Design the shaft that takes hand-chain torque through a trolley's side plate to two track wheels. Datum: the plate's inner face, outwards positive, in mm.

- Bushes: 17.96 bore, thrust faces 24 across at −2 and 49. End play 1.
- Wheels: 57 teeth, module 2.5, 20°, unshifted, from −8 to −23. Their axes lie 81 to either side and 32 higher. Ratio 4.75.
- The beam's flange passes 30 below the shaft's axis.
- Chain wheel: hub 36 long, bore 15, running against the outer bush; key DIN 6885 A 5 x 5 x 32.
- It is held by a 4 mm washer, an M8 slotted nut DIN 935 (9.5 high, slots from 6.5) and a 2 mm split pin.

A stall puts 24 N m on it. 1,500 a year.

The ratio gives 12 teeth. So few would be undercut, so they are shifted by +0.3, which also suits the 87.1 mm centre distance. I cut the pinion in one piece with the shaft, in 42CrMo4 with hardened teeth. It is 21 mm wide, so it covers the wheels' teeth at both ends of the end play, and its 36.5 mm tip circle stays clear of the beam.

The ground journal is 17.88 mm, well below the tooth roots, so the pinion's end face serves as a thrust face. At 52 mm long it exceeds the 51 mm over the bushes by the 1 mm of play.

The hub seat is 35.5 mm long. The hub stands 0.5 mm proud of it, so the nut clamps the hub and not the shaft. Under the 3 mm keyseat 12 mm is left, and 24 N m gives 71 MPa there. The M8 end is 16 mm long, cross-drilled for the split pin.

The part in CadQuery (millimetres):

```python
"""Pinion shaft. z runs outwards from the pinion's thrust face, which lies 2 to 3 mm inside the plate's inner face."""

from math import acos, cos, pi, radians, sin, tan
import cadquery as cq

PLATE_T = 20
BOLT_CHAMFER = 3
NUT_H = 31
SLEEVE_L = 67
SHIM_T = 4  # the washer under each nut of the trolley's M36 cross bolts, not the shaft's own
INNER_X = PLATE_T / 2 + SLEEVE_L
OUTER_X = INNER_X + PLATE_T
MODULE = 2.5
PRESSURE_ANGLE = 20
BACKLASH = 0.2
ROOT_R = 0.7
PINION_TEETH, PINION_SHIFT, PINION_W = 12, 0.3, 21
PINION_D = MODULE * (PINION_TEETH + 2 + 2 * PINION_SHIFT)
CHAIN_W = 17
CHAIN_GAP = 10
CHAIN_X = OUTER_X + SHIM_T + NUT_H + BOLT_CHAMFER + CHAIN_GAP + CHAIN_W / 2
HUB_Z1 = 9
HUB_BORE, HUB_Z0, HUB_PROUD = 15, -27, 0.5  # the hub stands proud of its seat, so that the nut clamps it
HUB_L = HUB_Z1 - HUB_Z0
SHAFT_D = 18
END_PLAY = 1
BUSH_FLANGE_T = 2
KEY_W = 5
KEY_L = 32
KEYSEAT = 3
TUBE_L = CHAIN_X + HUB_Z0 - END_PLAY / 2 - BUSH_FLANGE_T - OUTER_X
JOURNAL_L = PLATE_T + TUBE_L + 2 * BUSH_FLANGE_T + END_PLAY
HUB_SEAT_Z = JOURNAL_L + HUB_L - HUB_PROUD
KEY_Z = JOURNAL_L + HUB_L / 2
STUD_D = 8
STUD_L = 16
RELIEF_D, RELIEF_W = 6.2, 2.5
WASHER_T = 4
SLOT_W = 2.5
SLOT_Z = 6.5
SPLIT_HOLE = 2
HUB_NUT_Z = JOURNAL_L + HUB_L + WASHER_T
SPLIT_Z = HUB_NUT_Z + SLOT_Z + SLOT_W / 2
SLIP = 0.04
RUN = 0.12
KEY_TIGHT = 0.02  # across the keyseat, which is N9; the hub's keyway is JS9
CHAMFER, BREAK = 1, 0.5


def tooth_gaps(teeth, width, shift=0):
    """The gaps of an involute gear that has a tooth on +x."""
    pitch_r, pressure = MODULE * teeth / 2, radians(PRESSURE_ANGLE)
    base_r, root_r, past_r = pitch_r * cos(pressure), pitch_r + MODULE * (shift - 1.25), pitch_r + MODULE * (shift + 1.1)
    half_tooth = (pi / 2 + 2 * shift * tan(pressure) - BACKLASH / MODULE) / teeth + tan(pressure) - pressure

    def flank(r):
        roll = acos(min(1, base_r / r))
        angle = pi / teeth - half_tooth + tan(roll) - roll
        return r * cos(angle), r * sin(angle)

    curve = cq.Edge.makeSpline([cq.Vector(*flank(root_r + (past_r - root_r) * i / 5)) for i in range(6)])

    def fillet_center(s):
        """The centre of a root fillet that touches the flank at s, a fraction of its length."""
        along = curve.tangentAt(s)
        return curve.positionAt(s) + cq.Vector(along.y, -along.x) * ROOT_R

    # the fillet touches the root circle too
    low, high = 0, 0.5
    for _ in range(40):
        start = (low + high) / 2
        if fillet_center(start).Length < root_r + ROOT_R:
            low = start
        else:
            high = start

    center = fillet_center(start)
    root = center.normalized() * root_r
    middle = center + (curve.positionAt(start) + root - center * 2).normalized() * ROOT_R
    points = [curve.positionAt(start + (1 - start) * i / 12) for i in range(13)]
    upper = [(p.x, p.y) for p in points]
    lower = [(x, -y) for x, y in upper]

    gap = (
        cq.Workplane("XY")
        .moveTo(*upper[0])
        .spline(upper[1:], includeCurrent=True)
        .lineTo(past_r + 1, 0)
        .lineTo(*lower[-1])
        .spline(lower[-2::-1], includeCurrent=True)
        .threePointArc((middle.x, -middle.y), (root.x, -root.y))
        .threePointArc((root_r, 0), (root.x, root.y))
        .threePointArc((middle.x, middle.y), upper[0])
        .close()
        .extrude(-width)
        .val()
    )
    return cq.Workplane("XY").polarArray(0, 180 / teeth, 360, teeth).eachpoint(lambda loc: gap.moved(loc))


pinion = (
    cq.Workplane("XY")
    .circle(PINION_D / 2)
    .extrude(-PINION_W)
    .edges("<Z")
    .chamfer(CHAMFER)
    .cut(tooth_gaps(PINION_TEETH, PINION_W, PINION_SHIFT))
)

shaft = (
    cq.Workplane("XY")
    .circle(SHAFT_D / 2 - BREAK)
    .extrude(RELIEF_W)
    .faces(">Z")
    .workplane()
    .circle((SHAFT_D - RUN) / 2)
    .extrude(JOURNAL_L - RELIEF_W)
    .faces(">Z")
    .workplane()
    .circle((HUB_BORE - SLIP) / 2)
    .extrude(HUB_SEAT_Z - JOURNAL_L)
    .edges(cq.selectors.RadiusNthSelector(0))
    .edges("<Z")
    .fillet(BREAK)
    .faces(">Z")
    .edges()
    .chamfer(BREAK)
    .faces(">Z")
    .workplane()
    .circle(RELIEF_D / 2)
    .extrude(RELIEF_W)
    .faces(">Z")
    .workplane()
    .circle(STUD_D / 2)
    .extrude(STUD_L - RELIEF_W)
    .faces(">Z")
    .edges()
    .chamfer(CHAMFER)
)

keyseat = (
    cq.Workplane("YZ", origin=(HUB_BORE / 2 - KEYSEAT, 0, KEY_Z))
    .slot2D(KEY_L, KEY_W - KEY_TIGHT, 90)
    .extrude(KEY_W)
)
split_hole = cq.Workplane("YZ", origin=(0, 0, SPLIT_Z)).circle(SPLIT_HOLE / 2).extrude(STUD_D, both=True)

result = pinion.union(shaft).cut(keyseat).cut(split_hole)
```
